Two of these posts, 300 mm apart, carry the screen, head and upper tray of a service robot above its base.

- Datum: the post's foot, on a 6 mm steel plate. An M8 × 25 screw comes up through the plate on the post's axis, and a corner bracket stands in front.
- Lower edges of the parts it carries: at the back 58, 288 and 518 mm up; in front 564; on the outer side 177 and 269. The front part ends at 714.
- All are fastened with M6 screws and must not slip down if a screw loosens.
- Worst load: 65 N m at the foot, from a push on the head and a full tray.
- Indoors.
- 400 a year.

Six parts hang on three faces, so a slotted profile saves machining many threads. A stock 40 × 40 section in 6063-T6 with 8 mm slots takes M6 slot nuts anywhere along it. It is sawn to 719 mm, 5 above the highest part.

Slot nuts hold only by friction. Six cross holes are therefore reamed to 5.97 for pressed 6 mm pins, each centred 3 mm below a part's lower edge. The part stands on its pin, which also sets its height without measuring. Four holes run front to back and two from side to side.

The core is tapped M8, 24 deep; the foot screw enters by 19.

The section modulus is about 6,000 mm³, so 65 N m gives 65,000 / 6,000 = 11 MPa. The profile is chosen for its slots rather than its strength.

The model, in CadQuery:

```python
"""Upright."""

import math
import cadquery as cq

WALL = 3
BASE_TOP = 320
SCREEN_Z = 675
TRAY_DISH = 12
TRAY_TOPS = (374, 590)
FOOT_T = 6
FOOT_TOP = BASE_TOP + FOOT_T
UPRIGHT = 40
UPRIGHT_TOP = 1045
UPRIGHT_CORE = 6.8
UPRIGHT_TAP = 24
CROSS_Z = (400, 630, 860)
CROSS = (448, 32)
STOP_PIN = (6, 32)
HOLDER_H = 160
HEAD_PLATE = (410, 150)
HEAD_PLATE_Z = 965
TRAY_PLATE_T = 2
ARM_H = 70
TRAY_SEATS = [top - TRAY_DISH - WALL - TRAY_PLATE_T for top in TRAY_TOPS]


def sin(degrees):
    return math.sin(math.radians(degrees))


def cos(degrees):
    return math.cos(math.radians(degrees))


STOP_PIN_SEAT = STOP_PIN[0] - 0.03
BACK_PINS, FRONT_PINS, SIDE_PINS = ([z - STOP_PIN[0] / 2 for z in edges] for edges in ([z - CROSS[1] / 2 for z in CROSS_Z], [HEAD_PLATE_Z - HEAD_PLATE[1] / 2], [SCREEN_Z - HOLDER_H / 2, TRAY_SEATS[1] - ARM_H]))


def upright_section():
    """A 40 x 40 profile with four 8 mm slots: its outline and its voids."""
    r = UPRIGHT / 2
    half = [(r - 1.5, r), (4.1, r), (4.1, r - 4.5), (10, r - 4.5), (10, r - 7), (4.7, r - 12.3)]
    side = half + [(-x, y) for x, y in half[::-1]]
    turns = lambda points, a: [(x * round(cos(a)) - y * round(sin(a)), x * round(sin(a)) + y * round(cos(a))) for x, y in points]
    void = [(12.5, 12.5), (17.5, 12.5), (17.5, 17.5), (12.5, 17.5)]
    return [p for a in range(0, 360, 90) for p in turns(side, a)], [turns(void, a) for a in range(0, 360, 90)]


outline, voids = upright_section()
section = cq.Workplane("XY").polyline(outline).close()
for void in voids:
    section = section.polyline(void).close()
upright = section.moveTo(0, 0).circle(UPRIGHT_CORE / 2).extrude(UPRIGHT_TOP - FOOT_TOP)
upright = upright.cut(cq.Workplane("XY").circle(4).extrude(UPRIGHT_TAP))
for plane, heights in (("XZ", BACK_PINS + FRONT_PINS), ("YZ", SIDE_PINS)):
    pins = (
        cq.Workplane(plane)
        .pushPoints([(0, z - FOOT_TOP) for z in heights])
        .circle(STOP_PIN_SEAT / 2)
        .extrude(UPRIGHT, both=True)
    )
    upright = upright.cut(pins)

result = upright
```
